- Follows a cam in a small engine and lifts the pushrod of one valve.
- Datum: the point on the tappet's axis where it rests on the cam's base circle; heights go up from there.
- Cam: hardened steel, 9 mm wide, its middle 2.5 mm off the tappet's axis. Lift 5 mm. The line of contact wanders up to 8.9 mm to either side.
- Guide: an 8 mm bore in the aluminium crankcase, from height 9 to 29. Below it the space is open.
- Pushrod: 5 mm in diameter, with a rounded foot that stands at height 37. Nothing else holds this end sideways.
- Force: 110 N from the valve spring at full lift, at up to 2,400 lifts a minute.
- Splashed with engine oil.
- Two to an engine, 60,000 a year.

Cam and tappet rub under load, so this part needs a hard skin on a tough core. I take 16MnCr5, formed cold from wire: the header upsets the foot and sinks the socket with hardly any waste. It is then case-hardened, and stem and foot are ground.

- **Foot.** The contact wanders 8.9 mm from the axis, so the foot has a radius of 11 mm; at that extreme the outer 1.5 mm of the cam's width runs off its flat. It is flat, and since the cam runs off centre it turns the tappet and spreads the wear. At 2.5 mm thick it rises to 7.5 mm and stays 1.5 mm below the guide.
- **Stem.** 7.96 mm in an 8 mm bore leaves 0.04 mm for oil.
- **Socket.** It is 5.1 mm wide and 5 mm deep, enough to keep the pushrod's foot in place. Its floor is at 37 mm, where the pushrod stands, which makes the tappet 42 mm long. The socket's thin wall of 1.4 mm is thus always above the guide, and only solid stem runs in the bore.

The model, in build123d:

```python
"""Tappet."""

import math
from build123d import *

PLANES = {"X": Plane.YZ, "Y": Plane.XZ, "Z": Plane.XY}  # a sketch across X is drawn in (y, z), across Y in (x, z), across Z in (x, y)
TAPPET_D = 8
TAPPET_L = 42
TAPPET_FOOT = (22, 2.5)
TAPPET_SOCKET = 5
PUSHROD_D = 5


def outline(corners, r=0):
    """A sketch through corners (u, v) or (u, v, radius); r rounds those that name no radius."""
    spots, ends, edges = [Vector(c[0], c[1]) for c in corners], [], []
    for k, (here, corner) in enumerate(zip(spots, corners)):
        radius = corner[2] if len(corner) > 2 else r
        if radius <= 0:
            ends.append((here, None, here))
            continue
        back, on = (spots[k - 1] - here).normalized(), (spots[(k + 1) % len(spots)] - here).normalized()
        half = math.acos(back.dot(on)) / 2
        leg = radius / math.tan(half)
        ends.append((here + back * leg, here + (back + on).normalized() * (radius / math.sin(half) - radius), here + on * leg))
    for k, (start, middle, end) in enumerate(ends):
        if (start - ends[k - 1][2]).length > 1e-6:
            edges.append(Edge.make_line(ends[k - 1][2], start))
        if middle is not None:
            edges.append(Edge.make_three_point_arc(start, middle, end))
    return Face(Wire(edges))


def spun(profile, axis="Z", at=(0, 0)):
    """A profile (radius, place along the axis[, corner radius]) revolved about the axis through at."""
    flat = outline([(c[0], -c[1] if axis == "Y" else c[1], *c[2:]) for c in profile])
    return PLANES[axis] * (Pos(*at) * Solid.revolve(Plane.XZ * flat, 360, Axis.Z))


def turned(profile, axis="Z", spots=((0, 0),)):
    add([spun(profile, axis, at) for at in spots])


def tappet_profile(stock=0):
    (foot, thick), r, socket = TAPPET_FOOT, TAPPET_D / 2 - 0.02 + stock, PUSHROD_D / 2 + 0.05
    return [(0, -stock), (foot / 2, -stock, 0.5), (foot / 2, thick, 0.5), (r, thick, 0.8 - stock), (r, TAPPET_L, 0.4 + stock), (socket, TAPPET_L), (socket, TAPPET_L - TAPPET_SOCKET, 1), (0, TAPPET_L - TAPPET_SOCKET)]


with BuildPart() as p:
    turned(tappet_profile())

result = p.part
```
